- Keeps the eye of a gas spring in the middle of a forked bracket, one on each side of the eye.
- Pin through bracket and eye: 9.96 mm.
- The bracket's inner faces stand 45 mm either side of the middle. The eye is 12 mm wide.
- The eye swings about 75° on the pin as a handle is raised and lowered, and must not bind.
- Screw heads stand 12 mm below the pin's axis.
- The spring's 800 N goes from eye to pin; only stray side forces reach this part.
- Open to rain. 160 a year.

Between eye and bracket there are 39 mm on each side. A sleeve of 38.4 mm leaves 0.6 mm a side, so the eye stays central and still swings freely.

The bore is 10.2 mm, an easy slide over the pin. The outside is 14 mm, which leaves a wall of 1.9 mm. That is stiff enough to handle and butts squarely against the eye, while the screw heads below stay 5 mm away.

Almost no load arrives here, so the steel is chosen for quick cutting: 11SMnPb30 bright bar, whose drawn surface needs no turning. It is drilled, cut off and chamfered by 0.3 mm at all edges. Zinc plating keeps off the rain.

The model, in build123d:

```python
"""Spring sleeve."""

from build123d import *

CLEVIS_Y = 45
HINGE_PLAY = 0.6
GAS_PIN_D = 10
GAS_EYE_W = 12


def outline(corners, plane=Plane.XY):
    """A sketch through the corners; a third number rounds that corner."""
    points = [corner[:2] for corner in corners]
    if sum(a[0] * b[1] - a[1] * b[0] for a, b in zip(points, points[1:] + points[:1])) < 0:
        points.reverse()
    with BuildSketch(plane) as sketch:
        Polygon(*points, align=None)
        for u, v, radius in (corner for corner in corners if len(corner) > 2):
            fillet(sketch.vertices().sort_by_distance((u, v, 0))[0], radius)
    return sketch.sketch


def chamfered(section):
    """The (radius, z) corners of a turned section given as (diameter, z); a third number chamfers that corner."""
    points, out = [Vector(corner[0] / 2, corner[1]) for corner in section], []
    for k, (corner, here) in enumerate(zip(section, points)):
        if len(corner) > 2:
            out += [here + (other - here).normalized() * corner[2] for other in (points[k - 1], points[(k + 1) % len(points)])]
        else:
            out.append(here)
    return [(p.X, p.Y) for p in out]


def turned(section):
    return outline(chamfered(section), Plane.XZ)


def ring_section(bore, outside, start, end, edge=0):
    broken = (edge,) if edge else ()
    return [(bore, start, *broken), (outside, start, *broken), (outside, end, *broken), (bore, end, *broken)]


SPRING_SLEEVE = ring_section(GAS_PIN_D + 0.2, 14, 0, CLEVIS_Y - GAS_EYE_W / 2 - HINGE_PLAY, 0.3)
section = SPRING_SLEEVE

with BuildPart() as piece:
    revolve(turned(section), Axis.Z)

result = piece.part
```
